A contactor's magnet has a fixed half and a moving armature. Design the fixed half, 20,000 a year. Datum: middle of its underside, z towards the armature.
- Armature: meets it at z 27 with a middle pole 16 × 24 mm (y, x) and two outer poles 9 × 24 mm, whose outer faces are at y ±28.
- Coil: 2,200 turns, 220 V, 50 Hz. Its bobbin rests at z 9, reaches y ±18.5, and passes the middle pole with 0.2 mm a side.
- Shading: a copper ring, 1.5 mm thick with a band 1.5 mm wide, surrounds the outer 5.5 mm of each outer pole. The armature must not strike it.
- Housing: a nest 24.6 × 56.6 mm, up to z 8, with grooves 5.4 mm wide across it at y ±23.5.
- Duty: 100,000 closings; must let go when the current stops, and must not overheat.

Alternating flux would drive large eddy currents through solid iron, so the core is a stack of 0.5 mm electrical steel sheets. They are stamped as an E, stacked to 24 mm and riveted.

The middle pole carries 220 / (4.44 × 50 × 2,200 × 0.000384) = 1.17 T, which this steel takes without saturating. Outer legs and yoke carry half that flux in 9 mm: 1.04 T, or 1.44 T at a rivet hole. The windows are 11 mm wide and leave the bobbin 0.5 mm beside each leg.

The pole faces are ground flat together, because gaps there cost pull and cause hum. The middle one is then set 0.2 mm lower. This small gap remains when the magnet is shut, so leftover magnetism cannot hold the armature.

Slots 1.6 mm wide and 2 mm deep take the shading rings, 0.5 mm below the faces. The four rivets are in the outer legs, in line with the nest's grooves. Heads on the middle pole would not pass the bobbin.

The model, in OpenSCAD:

```openscad
// Core.

$fn = 96;

TONGUE = 16;
STACK = 24;
CORE_WINDOW = 11;
LEG = 9;
YOKE = 9;
CORE_LEG = 18;
RESIDUAL_GAP = 0.2;
CORE_Y = TONGUE / 2 + CORE_WINDOW + LEG;
RING_T = 1.5;
RING_SPAN = 5.5;
RING_DEPTH = 2;
CORE_RIVET = 2.5;  // shank
CORE_RIVET_Y = CORE_Y - LEG / 2;
CORE_RIVET_Z = -7;

eps = 0.01;

// A slot of the given width and depth, open at the pole faces.
module slot(y, width, depth) {
    translate([y - width / 2, -depth])
        square([width, depth + eps]);
}

// Two in each outer leg.
module core_rivets(leg) {
    for (y = [-CORE_RIVET_Y, CORE_RIVET_Y], z = [CORE_RIVET_Z, -leg - YOKE / 2])
        translate([y, z])
            circle(d = CORE_RIVET);
}

// Profile of the riveted E laminations with the pole faces at z = 0 and the yoke below.
module e_profile(leg) {
    difference() {
        translate([-CORE_Y, -leg - YOKE])
            square([2 * CORE_Y, leg + YOKE]);
        for (side = [-1, 1])
            slot(side * (TONGUE + CORE_WINDOW) / 2, CORE_WINDOW, leg);
        core_rivets(leg);
    }
}

rotate([90, 0, 90])
    linear_extrude(STACK, center = true)
        difference() {
            e_profile(CORE_LEG);
            slot(0, TONGUE + 2 * eps, RESIDUAL_GAP);  // keeps the armature from sticking
            for (side = [-1, 1])
                slot(side * (CORE_Y - RING_SPAN - RING_T / 2 - 0.05), RING_T + 0.1, RING_DEPTH);
        }
```
